A NEMA 23 lead-screw motor stands upright on this block, above a router's carriage; 1,000 a year. From the motor's axis at its flange (x, rearward, up), the flange has a 38.1 mm pilot 1.6 mm high, M5 screws on a 47.14 mm square and an 8 mm screw pointing down; a 6 mm steel plate, 21.7 to 27.7 rearward, ends at -12 and sends two M5 screws forward at x ±11, height -35. The slide's 6 mm plate, 6 to 12 forward of the axis, must stop at -16, and a switch plate is screwed to the right side with M3 at 5 and 15 rearward, height -6. The screw can push the block up with 396 N.

The block has to hold the motor square to the carriage plate, so I mill it from 6061-T6. Its flange seat, the ledge on the plate's edge and the leg's back face are then all machined faces.

The top is 56.4 mm square, like the motor, and 12 mm thick, deep enough for the M5 motor threads. A 38.2 mm recess, 2 mm deep, centres the pilot, and a 12 mm hole clears the lead screw.

A leg 38 mm wide and 14 mm thick goes 31 mm down the front of the plate and takes the two M5 screws. With 396 N acting 21.7 mm ahead of the plate, the tipping moment is 8.6 N m. The screws sit 23 mm below the plate's edge, so each is pulled with about 187 N, besides its half of the 396 N across it.

Two lugs, 10 x 6 mm and 4 mm high, stand over the slide's top edge at x ±22 and stop it squarely. Two M3 threads in the side hold the switch plate.

The part in FreeCAD (millimetres):

```python
"""Motor block. Sits on the carriage plate's top edge and is screwed to it through its leg. Origin: the Z motor's flange."""

import FreeCAD as App
import Part
from FreeCAD import Vector

LEAD_IN = 0.5  # chamfer of seats and spigots
PLATE = 6
GAP = 8.5  # between a running face and its plate
MOTOR_S = 56.4
MOTOR_P = 47.14
PILOT_BORE = 38.2
MOTOR_HOLES = [(u * MOTOR_P / 2, v * MOTOR_P / 2) for u in (-1, 1) for v in (-1, 1)]
BEAM_Y = 253
CARRIAGE_TOP = 393
CARRIAGE_BACK = BEAM_Y - GAP
CARRIAGE_FRONT = CARRIAGE_BACK - PLATE
GUIDE_SEAT = 0.3
GUIDE_Y = CARRIAGE_FRONT + GUIDE_SEAT
BLOCK_H = 28
SLIDE_BACK = GUIDE_Y - BLOCK_H
SCREW_OFF = 6
SCREW_Y = SLIDE_BACK + SCREW_OFF
MOUNT_T, MOUNT_SCREW_HOLE = 12, 12  # Z motor block
MOUNT_LEG_W, MOUNT_LEG_T, MOUNT_LEG_H, MOUNT_PITCH, MOUNT_SCREW_Z = 38, 14, 31, 22, 370
MOUNT_LUG_X, MOUNT_LUG_W, MOUNT_LUG_H = 22, 10, 4  # the slide's upper stops
Z_MOTOR_Z = CARRIAGE_TOP + MOUNT_T
SIDES = (-1, 1)
MOUNT_LEG_Y = CARRIAGE_FRONT - SCREW_Y - MOUNT_LEG_T / 2
MOUNT_LUG_Y = -SCREW_OFF - PLATE / 2
MOUNT_SWITCH_HOLES = [(y, -MOUNT_T / 2) for y in (5, 15)]
MOUNT_SWITCH_THREAD, MOUNT_RECESS = 8, 2

DOWN = Vector(0, 0, -1)


def rounded_block(x, y, top, width, depth, height, radius):
    """Block centred on x, y that hangs down from top, with rounded upright edges."""
    box = Part.makeBox(width, depth, height, Vector(x - width / 2, y - depth / 2, top - height))
    upright = [e for e in box.Edges if e.BoundBox.ZLength > height / 2]
    return box.makeFillet(radius, upright)


block = rounded_block(0, 0, 0, MOTOR_S, MOTOR_S, MOUNT_T, 3)
leg = rounded_block(0, MOUNT_LEG_Y, -MOUNT_T, MOUNT_LEG_W, MOUNT_LEG_T, MOUNT_LEG_H, 2)
lugs = [rounded_block(s * MOUNT_LUG_X, MOUNT_LUG_Y, -MOUNT_T, MOUNT_LUG_W, PLATE, MOUNT_LUG_H, 2) for s in SIDES]
block = block.multiFuse([leg] + lugs).removeSplitter()

block = block.cut(Part.makeCylinder(PILOT_BORE / 2, MOUNT_RECESS, Vector(0, 0, 0), DOWN))
block = block.cut(Part.makeCone(PILOT_BORE / 2 + LEAD_IN, PILOT_BORE / 2, LEAD_IN, Vector(0, 0, 0), DOWN))
block = block.cut(Part.makeCylinder(MOUNT_SCREW_HOLE / 2, MOUNT_T + 2, Vector(0, 0, 1), DOWN))
for x, y in MOTOR_HOLES:
    block = block.cut(Part.makeCylinder(5 / 2, MOUNT_T + 2, Vector(x, y, 1), DOWN))
for s in SIDES:
    start = Vector(s * MOUNT_PITCH / 2, MOUNT_LEG_Y + MOUNT_LEG_T / 2 + 1, MOUNT_SCREW_Z - Z_MOTOR_Z)
    block = block.cut(Part.makeCylinder(5 / 2, MOUNT_LEG_T + 2, start, Vector(0, -1, 0)))
for y, z in MOUNT_SWITCH_HOLES:
    start = Vector(MOTOR_S / 2, y, z)
    block = block.cut(Part.makeCylinder(3 / 2, MOUNT_SWITCH_THREAD, start, Vector(-1, 0, 0)))
    block = block.cut(Part.makeCylinder(2.5 / 2, MOUNT_SWITCH_THREAD + 2, start, Vector(-1, 0, 0)))

result = block.removeSplitter()
Part.show(result)
```
